- Last gear of a toy's wheel drive. It drives a ratchet on the output shaft and must slip, either way, at about 55 mN m when a child holds the wheel.
- Datum: the ratchet's back face, on the shaft's axis; z toward the spring, mm.
- Ratchet, acetal: disc 9.4 across, z 0 to 1.2. On it stand twelve vee teeth, 0.5 high, flanks at 30 degrees to the face at radius 3.9. A 6 mm sleeve runs on to z 3.8.
- Spring: 7.8 outside, seats on the gear at z 2.9 with 10 N, and 11 N when the gear rides up.
- Driving pinion: 9 teeth, module 0.5, 20 degrees, profile shift +0.35, tip radius 2.9, axis 9 away, z -1.3 to 2.6. Ratio 3 to 1.
- 106 rpm, 60,000 gears a year.

I put gear and clutch half in one moulding: 27 teeth outside, and a cup inside that swallows the ratchet's disc. Nylon runs dry on the acetal ratchet at a friction of about 0.2.

The gear reaches from z -0.4 to 2.9. Its cup has a radius of 4.9 mm, 0.2 mm clear of the disc, and is 2.15 mm deep. Twelve matching teeth on its floor mesh 0.45 mm deep and stop 0.05 mm short of the disc, so the flanks carry the load. They hold 11 x 3.9 x tan(41.3°) = 38 mN m; friction elsewhere should supply the rest.

The 6.15 mm bore slides on the sleeve. Lifted by 0.45 mm, the gear still shares 2.55 mm of face with the pinion. At 55 mN m one tooth, loaded at its tip, sees 8.1 N: 6 x 8.1 x 1.2 / (2.55 x 0.87²) = 30 MPa. More friction would raise both slip and stress, so the slip torque must be tested.

CAD program (CadQuery, mm):

```python
"""Clutch gear."""

from math import acos, cos, degrees, pi, radians, sin, tan
import cadquery as cq

MODULE, PRESSURE_ANGLE, SHIFT, BACKLASH = 0.5, 20, 0.35, 0.05
PINION_TEETH, WHEEL_TEETH = 9, 27  # the driving pinion, and this gear
PINION_TIP_R, WHEEL_TIP_R, TIP_CLEAR, ROOT_FLARE = 2.9, 7.15, 0.15, 0.08  # long teeth: the contact ratio is 1.34, and 1.15 with all play taken up
CENTRES = MODULE * (PINION_TEETH + WHEEL_TEETH) / 2
WHEEL_ROOT_R = CENTRES - PINION_TIP_R - TIP_CLEAR
COLLAR_X = 2.6
COLLAR_T = 0.8
RATCHET_X = COLLAR_X - COLLAR_T
RATCHET_DISC = 1.2
SLEEVE_D = 6
SLEEVE_PLAY = 0.15
DOGS, DOG_R, DOG_H, DOG_LIFT, FLANK = 12, 3.9, 0.5, 0.45, 30  # face teeth: their flanks slope so at that radius
CLUTCH_X, CLUTCH_L, CUP_R = 2.2, 3.3, 4.9
CUP_DEPTH = CLUTCH_X - RATCHET_X + RATCHET_DISC + 2 * DOG_H - DOG_LIFT


def polar(r, angle):
    return r * cos(radians(angle)), r * sin(radians(angle))


def teeth():
    """The involute outline of the wheel, with a tooth on +x."""
    angle = radians(PRESSURE_ANGLE)
    base_r = MODULE * WHEEL_TEETH / 2 * cos(angle)
    involute = lambda a: tan(a) - a
    half = lambda r: degrees((pi / 2 - 2 * SHIFT * tan(angle) - BACKLASH / MODULE) / WHEEL_TEETH + involute(angle) - involute(acos(min(1, base_r / r))))
    middle_r = (base_r + WHEEL_TIP_R) / 2
    foot = half(base_r) + degrees(ROOT_FLARE / WHEEL_ROOT_R)
    outline = cq.Workplane("XY").moveTo(*polar(WHEEL_ROOT_R, -foot))
    for k in range(WHEEL_TEETH):
        middle, after = 360 * k / WHEEL_TEETH, 360 * (k + 1) / WHEEL_TEETH
        outline = (
            outline.lineTo(*polar(base_r, middle - half(base_r)))
            .threePointArc(polar(middle_r, middle - half(middle_r)), polar(WHEEL_TIP_R, middle - half(WHEEL_TIP_R)))
            .threePointArc(polar(WHEEL_TIP_R, middle), polar(WHEEL_TIP_R, middle + half(WHEEL_TIP_R)))
            .threePointArc(polar(middle_r, middle + half(middle_r)), polar(base_r, middle + half(base_r)))
            .lineTo(*polar(WHEEL_ROOT_R, middle + foot))
            .threePointArc(polar(WHEEL_ROOT_R, (middle + after) / 2), polar(WHEEL_ROOT_R, after - foot))
        )
    return outline.close()


def dog(root):
    """One vee tooth of the clutch, which points down. It widens with the radius, so that the flanks bear all along."""
    run = 1 / tan(radians(FLANK))
    tip_arc = pi * DOG_R / DOGS - DOG_LIFT * run
    width = lambda r, arc: 2 * r * tan(arc / DOG_R / 2)
    sections = []
    for r in (SLEEVE_D / 2 - 0.3, CUP_R + 0.1):
        foot, tip = width(r, tip_arc + 2 * DOG_H * run), width(r, tip_arc)
        points = [(r, foot / 2, root), (r, -foot / 2, root), (r, -tip / 2, root - DOG_H), (r, tip / 2, root - DOG_H)]
        sections.append(cq.Wire.makePolygon([cq.Vector(*p) for p in points], close=True))
    return cq.Solid.makeLoft(sections, True)


def make_clutch_gear():
    """The last gear: a cup whose floor has the face teeth that drive the ratchet. Under overload it rides over them, against the spring.
    Its open end lies on z = 0 here, which is z -0.4 from the ratchet's back face; z points toward the spring in both."""
    tooth = dog(CUP_DEPTH)
    dogs = cq.Workplane("XY").polarArray(0, 180 / DOGS, 360, DOGS).eachpoint(lambda loc: tooth.moved(loc))
    cup = cq.Workplane("XY").circle(CUP_R).extrude(CUP_DEPTH)
    bore = cq.Workplane("XY").circle((SLEEVE_D + SLEEVE_PLAY) / 2).extrude(CLUTCH_L)
    return teeth().extrude(CLUTCH_L).cut(cup).union(dogs).cut(bore)


result = make_clutch_gear()
```
